Where a landing leg's socket passes through the belly of a spraying drone, the gap round it must be closed against mist and dust. The opening is a round-ended slot, 47 mm long outboard and 34 mm wide, in a 1.5 mm plastic wall that rises about 5 mm from its inboard to its outboard end; the socket is 25 mm round, leans inward at 22 degrees from upright as it rises, and crosses the wall 4.3 mm inboard of the slot's centre. The closure goes on from below after the shell is in place, must give with small movements of the leg, and is needed 600 times a year.

The two parts move a little against each other, so a rigid plate would rub or leave a gap. I make a plug of closed-cell sponge, laser cut from 6 mm sheet.

Outside it is 49 × 36 mm, 1 mm larger than the slot all round, so it holds itself in by its own squeeze. At 6 mm it is four times as thick as the wall and bulges over both of its faces.

The plug lies along the wall's slope, about 6 degrees, which leaves 16 degrees between its axis and the socket's. The socket's section there is 25 / cos 16 = 26.0 mm long and 25 mm wide. The hole is 24.5 × 24 mm, so the foam grips on every side. It sits 4.2 mm inboard of the plug's middle, where the socket passes. Centred, it would be stretched on one side and gape on the other.

CAD program (build123d, mm):

```python
"""Leg seal. Closes a window in the belly round its leg socket"""

from build123d import *

LEG_WINDOW = (47, 34)
LEG_SEAL_T = 6
LEG_SEAL_GRIP = 1
LEG_SEAL_BORE, LEG_SEAL_OFFSET = (24.5, 24), -4.2
CUT = Mode.SUBTRACT

with BuildPart() as seal:
    with BuildSketch():
        SlotOverall(*[size + 2 * LEG_SEAL_GRIP for size in LEG_WINDOW])
        with Locations((LEG_SEAL_OFFSET, 0)):
            SlotOverall(*LEG_SEAL_BORE, mode=CUT)
    extrude(amount=LEG_SEAL_T / 2, both=True)

result = seal.part
```
